Boom and stick of a toy excavator are each made of two parallel side plates. This part ties a pair together and anchors whatever stands between them. One is used in the boom and one in the stick. The datum is the part's own middle, x toward the arm's tip.

- Side plates: 2.5 mm thick, with inner faces 22.7 mm apart.
- Each has two slots on its centre line, 7.9 x 2.4 mm, at x = ±8.25.
- Midway between the plates, an upright piece 2.5 mm thick plugs in with a 6 mm long tab at x = 6. In the boom it is a post that a rubber band pulls toward the tip with about 4 N.
- Outside the side plates there is free room.
- The arm must stay square when a child handles it.
- Assembly by pressing only; 40,000 a year.

One shape serves both arms, because the slots and the upright piece are placed alike, so one die does for 40,000 pieces. It is cut from 2.5 mm card.

The body is 22.7 mm wide and fills the gap between the plates, so its edges set their distance. Two 8 mm tabs on each side, 16.5 mm apart, keep the plates from skewing, which a single tab would not do as well. The tabs stand 3.5 mm out of the plates.

At 26 mm long, the body leaves a small shoulder beyond the tabs. It also leaves 4 mm of card between the upright's slot and the end that the band pulls toward. In shear that is 4 N over 2 x 4 x 2.5 mm, or 0.2 N/mm², so the card isn't troubled. The slot is 5.9 x 2.4 mm, a press fit.

The model, in OpenSCAD:

```openscad
// Arm spacer.

$fn = 96;

T = 2.5;  // printed paperboard
GRIP = 0.1;  // a slot is so much smaller than its tab
TAB_R = 1.2;  // lead-in on a tab's corners
ARM_W = 12.6;
SPACER_LENGTH = 26;
SPACER_TABS = [[-8.25, 8], [8.25, 8]];  // [along, length]
SPACER_PROUD = 3.5;  // a tab stands so far out of its slot
POST_TABS = [[6, 6]];
eps = 0.01;

// Slots along the x axis, for tabs to be pressed into.
module slots(places, width = T) {
    for (p = places)
        translate([p[0], 0])
            square([p[1] - GRIP, width - GRIP], center = true);
}

// Tabs through the plate at y = w, rounded at their outer corners.
module tabs(w, places, proud) {
    inner = w - T / 2 - eps;
    outer = w + T / 2 + proud;
    for (p = places)
        translate([p[0], 0])
            hull() {
                translate([-p[1] / 2, inner])
                    square([p[1], outer - TAB_R - inner]);
                for (x = [-1, 1])
                    translate([x * (p[1] / 2 - TAB_R), outer - TAB_R])
                        circle(r = TAB_R);
            }
}

// A cross plate's tabs through both side plates.
module side_tabs(w, places, proud) {
    tabs(w, places, proud);
    mirror([0, 1]) tabs(w, places, proud);
}

module spacer() {
    linear_extrude(height = T, center = true)
        difference() {
            union() {
                square([SPACER_LENGTH, 2 * ARM_W - T], center = true);
                side_tabs(ARM_W, SPACER_TABS, SPACER_PROUD);
            }
            slots(POST_TABS);
        }
}

spacer();
```
